- Carries the wheel of a swivel caster and turns between two ball rows.
- Datum: mounting face, swivel axis; depths below the face.
- Upper row: 24 balls of 8 mm, radius 32, 12.0 deep. Lower row: 21 of 7 mm, radius 24, 19.0 deep.
- Plate and cup meet in the middle, 14 deep, out to radius 10; from there they diverge at 20 degrees up and 40 down.
- A soft seal, radius 44 to 45.5, sits on this part about 16 deep.
- Screw heads reach 15 deep from radius 50 outward.
- Axle: M12 bolt, 56 behind the axis, 138 deep. It clamps a sleeve 58 long and 19.9 across.
- Wheel: 200 across, 49 wide.
- Load at the axle: 2,010 N up, plus 970 N backward on sills.
- Wet floors; 100,000 a year.

On a sill the crown sees 2,010 x 0.056 + 970 x 0.122 = 231 N m, so there should be no seam between crown and legs. The whole fork is drawn from one 3 mm sheet of cold-forming S355, then trimmed, pierced and zinc plated.

The crown is 92 mm across. It steps down at 45 degrees between two coined grooves, 4.1 mm in radius on top and 3.6 underneath, each 0.1 over its balls. The 38 mm hole clears plate and cup. The outer edge is rounded by 6 mm and seats the seal.

A shelf 18.5 deep joins the legs and passes under the screw heads. Its edges have R10 and the blends into the crown R8, so that the sheet draws without tearing.

The legs are 58 mm apart inside, to fit the sleeve, and taper to 42 mm at the tips. The axle holes are 12.5 mm and pierced last, in line. Free, the legs spring open and let the wheel in; the nut closes them.

The model, in FreeCAD:

```python
"""Fork. With a ball groove in each face of its crown. Drawn with the nut tight: free, the legs spring open and let the wheel in."""

import FreeCAD as App
import Part
from FreeCAD import Vector
from math import cos, radians, sin, tan

HEIGHT, OFFSET, WHEEL_R = 238, 56, 100
SHEET = 3
TERRACE_Z = -5
UPPER_BALL = 8
UPPER_R = 32
LOWER_BALL = 7
LOWER_R = 24
TRACK_SLOPE, TRACK_EASE, BALL_PLAY = 30, 0.1, 0.03  # a groove's flank, its radius over the ball's, and the play a row
CROWN_R, CROWN_TOP, CROWN_EDGE, SKIRT_DRAFT = 46, -14.5, 6, 0.5
CROWN_SLOPE, CROWN_BEND, CROWN_EYE_Z, CROWN_HOLE_D = 45, 5, -13.9, 38
FORK_W, LEG_BLEND = 64, 8
SHELF_X, SHELF_Z, SHELF_R, SHELF_EDGE = 56, -18.5, 44, 10
SKIRT_Z, SKIRT_X, SKIRT_BEND = -28, -28, 12
LEG_TOP_X, TIP_BACK, TIP_FRONT, TIP_DROP, TIP_CORNER = 49, 22, 20, 18, 9
AXLE_HOLE = 12.5
AXLE_Z = WHEEL_R - HEIGHT
UPPER_Z = TERRACE_Z - SHEET - UPPER_BALL / 2 - BALL_PLAY / 2
CROWN_Z = UPPER_Z - UPPER_BALL / 2 - BALL_PLAY / 2
UPPER_BEND, LOWER_BEND = UPPER_BALL / 2 + TRACK_EASE, LOWER_BALL / 2 + TRACK_EASE
CROWN_STEP = (UPPER_R - LOWER_R - (UPPER_BEND + SHEET + LOWER_BEND) * tan(radians(CROWN_SLOPE / 2))) * tan(radians(CROWN_SLOPE))


def groove(r, z, bend, inner, outer):
    """The corner of a ring groove with its crest (bend < 0: its trough) at r, z, and flanks of the slopes inner and outer."""
    half, lean = radians(outer + inner) / 2, radians(outer - inner) / 2
    return r + abs(bend) * sin(lean) / cos(half), z - bend + bend * cos(lean) / cos(half), abs(bend)


def flank(corner, slope, z, *bend):
    """Where the flank from a corner reaches z; its slope is positive if it rises outward."""
    return corner[0] + (z - corner[1]) / tan(radians(slope)), z, *bend


LOWER_TRACK = groove(LOWER_R, CROWN_Z + CROWN_STEP, LOWER_BEND + SHEET, TRACK_SLOPE, CROWN_SLOPE)
UPPER_TRACK = groove(UPPER_R, CROWN_Z, -UPPER_BEND, CROWN_SLOPE, TRACK_SLOPE)
CROWN_LINE = [(0, CROWN_EYE_Z), flank(LOWER_TRACK, TRACK_SLOPE, CROWN_EYE_Z, SHEET), LOWER_TRACK, UPPER_TRACK,
              flank(UPPER_TRACK, TRACK_SLOPE, CROWN_TOP, CROWN_BEND), (CROWN_R, CROWN_TOP, CROWN_EDGE), (CROWN_R + SKIRT_DRAFT, AXLE_Z - 2 * TIP_DROP)]


def rounded(across, corners):
    """The upright face within a line through the corners, rounded at each by its own radius, if it has one."""
    points = [across * c[0] + Vector(0, 0, c[1]) for c in corners]
    edges, last = [], points[0]
    for before, corner, after, (_, _, *bend) in zip(points, points[1:], points[2:] + points[:1], corners[1:]):
        if not bend:
            edges.append(Part.LineSegment(last, corner).toShape())
            last = corner
            continue
        radius = bend[0]
        back, ahead = (before - corner).normalize(), (after - corner).normalize()
        half = back.getAngle(ahead) / 2
        reach = radius / tan(half)
        start, end = corner + back * reach, corner + ahead * reach
        middle = corner + (back + ahead).normalize() * (radius / sin(half) - radius)
        edges.append(Part.LineSegment(last, start).toShape())
        edges.append(Part.Arc(start, middle, end).toShape())
        last = end
    edges.append(Part.LineSegment(last, points[0]).toShape())
    return Part.Face(Part.Wire(edges))


def inset_corners(corners, inset):
    """The corners of the line that runs to the right of a rounded line, at the distance inset."""
    points = [Vector(c[0], c[1], 0) for c in corners]
    normals = [Vector(b.y - a.y, a.x - b.x, 0).normalize() for a, b in zip(points, points[1:])]
    moved = []
    for corner, point, m, n in zip(corners, points, normals[:1] + normals, normals + normals[-1:]):
        p = point + (m + n) * (inset / (1 + m.dot(n)))
        growth = inset if m.cross(n).z > 0 else -inset
        moved.append((p.x, p.y, *[bend + growth for bend in corner[2:]]))
    return moved


def fork_form(inset):
    """The solid within the fork's outer (inset 0) or inner face (inset SHEET): a round crown, and a nose that gives shelf and legs."""
    line = inset_corners(CROWN_LINE, inset)
    top, foot = SHELF_Z - inset, line[-1][1]
    crown = rounded(Vector(-1, 0, 0), line + [(0, foot)]).revolve(Vector(0, 0, 0), Vector(0, 0, 1), 360)
    side, edge = FORK_W / 2 - inset, SHELF_EDGE - inset
    nose = rounded(Vector(0, 1, 0), [(-side, foot), (-side, top, edge), (side, top, edge), (side, foot)])
    nose = nose.translated(Vector(CROWN_R / 2, 0, 0)).extrude(Vector(OFFSET + TIP_FRONT, 0, 0))
    form = crown.fuse(nose).removeSplitter()
    # the seam between nose and crown
    box = App.BoundBox(CROWN_R / 2, -FORK_W, foot + 1, CROWN_R, FORK_W, 0)
    seam = [e for e in form.Edges if box.isInside(e.CenterOfMass)]
    return form.makeFillet(LEG_BLEND + inset, seam)


def fork_trim():
    """What the trimming leaves: the legs' outline from the side, and the shelf's round edge from above."""
    top, tip = SHELF_Z - SHELF_EDGE, AXLE_Z - TIP_DROP
    outline = rounded(Vector(1, 0, 0),
                      [(-2 * CROWN_R, SKIRT_Z), (SKIRT_X, SKIRT_Z, SKIRT_BEND), (OFFSET - TIP_BACK, tip, TIP_CORNER),
                       (OFFSET + TIP_FRONT, tip, TIP_CORNER), (LEG_TOP_X, top), (LEG_TOP_X, 0), (-2 * CROWN_R, 0)])
    outline = outline.translated(Vector(0, -2 * CROWN_R, 0)).extrude(Vector(0, 4 * CROWN_R, 0))
    shelf = Part.makeCylinder(SHELF_R, -top, Vector(SHELF_X - SHELF_R, 0, 0), Vector(0, 0, -1))
    return outline.fuse(shelf)


crown_hole = Part.makeCylinder(CROWN_HOLE_D / 2, HEIGHT, Vector(0, 0, -HEIGHT))
axle_hole = Part.makeCylinder(AXLE_HOLE / 2, 2 * FORK_W, Vector(OFFSET, -FORK_W, AXLE_Z), Vector(0, 1, 0))

fork = (
    fork_form(0)
    .cut(fork_form(SHEET))
    .common(fork_trim())
    .cut(crown_hole)
    .cut(axle_hole)
    .removeSplitter()
)

result = fork
Part.show(result)
```
